- Job: joins the tip of a piezo bender to a film hinge, as one of two outer layers on an 0.008 mm film. The glued sandwich is 0.2 mm thick.
- Datum: centre of the bender's tip, which passes through the sheet and measures 0.25 mm sideways by 0.6 mm in height.
- Hinge axis: vertical, 0.55 mm to one side. The film there must stay bare for 0.1 mm on this part's side.
- On the other side, the edge of the fixed frame is 0.85 mm away, and the tip moves up to 0.17 mm toward it.
- Force: 0.067 N sideways, either way.
- This joint is glued last, and must absorb up to 0.15 mm of sideways error from the whole arm.
- The tip is insulated. 20 pieces a year.

The slot decides this part. To take 0.15 mm of error to each side, it is 0.55 mm wide for a 0.25 mm tip; in height it has only 0.05 mm at each end. Glue fills the rest once the arm is aligned, so no error is bent into the hinges.

Toward the hinge the skin ends at 0.45 mm, which leaves the film its bare 0.1 mm and a bar of 0.175 mm beside the slot. On the other side it ends at 0.5 mm. With 0.17 mm of travel it stays 0.18 mm from the frame, or 0.03 mm if the link also sits the full 0.15 mm of error toward it: still clear, but only just.

It is 1.1 mm high at the free end and widens to 2 mm at the hinge, to spread the push: 0.067 N over 2 x 0.008 mm of film is about 4 MPa. The skin is 0.08 mm phenolic laminate, laser-cut flat, thin enough for the 0.2 mm sandwich.

CAD program (build123d, mm):

```python
"""Tip link skin, lying flat: X runs sideways toward the hinge and Y is up. The centre of the bender's tip is at X = BENDER_V, Y = 0."""

from build123d import *

SKIN = 0.08
PLAY = 0.1
BENDER_V = 1.2
TIP_H = 0.6
PZT, CORE_T = 0.105, 0.04
BENDER_T = CORE_T + 2 * PZT
TIP_HINGE_V = 1.75
COUPLER_H = 2
HINGE_LAND = 0.3
GAP = 0.2  # bare film across the hinge, half of it on this part's side; a bend of 30 degrees strains it under 1.2%
TIP_LINK_EDGE = TIP_HINGE_V - GAP / 2
TIP_LINK_V, TIP_LINK_H = 0.7, 1.1
TRIM = 0.15  # to each side of the bender's tip in its slot: this joint is glued last, once the arm is aligned, and takes up all other play


def mirrored(*stations):
    """Corner points of an outline that is symmetric about X, from its (x, height) stations."""
    return [(x, -h / 2) for x, h in stations] + [(x, h / 2) for x, h in reversed(stations)]


def tip_link_sketch():
    with BuildSketch() as outline:
        Polygon(*mirrored((TIP_LINK_V, TIP_LINK_H), (TIP_LINK_EDGE - HINGE_LAND, COUPLER_H), (TIP_LINK_EDGE, COUPLER_H)), align=None)
        with Locations((BENDER_V, 0)):
            Rectangle(BENDER_T + 2 * TRIM, TIP_H + PLAY, mode=Mode.SUBTRACT)
    return outline.sketch


outline = tip_link_sketch()
thickness = SKIN

with BuildPart() as layer:
    extrude(outline, amount=thickness)

result = layer.part
```
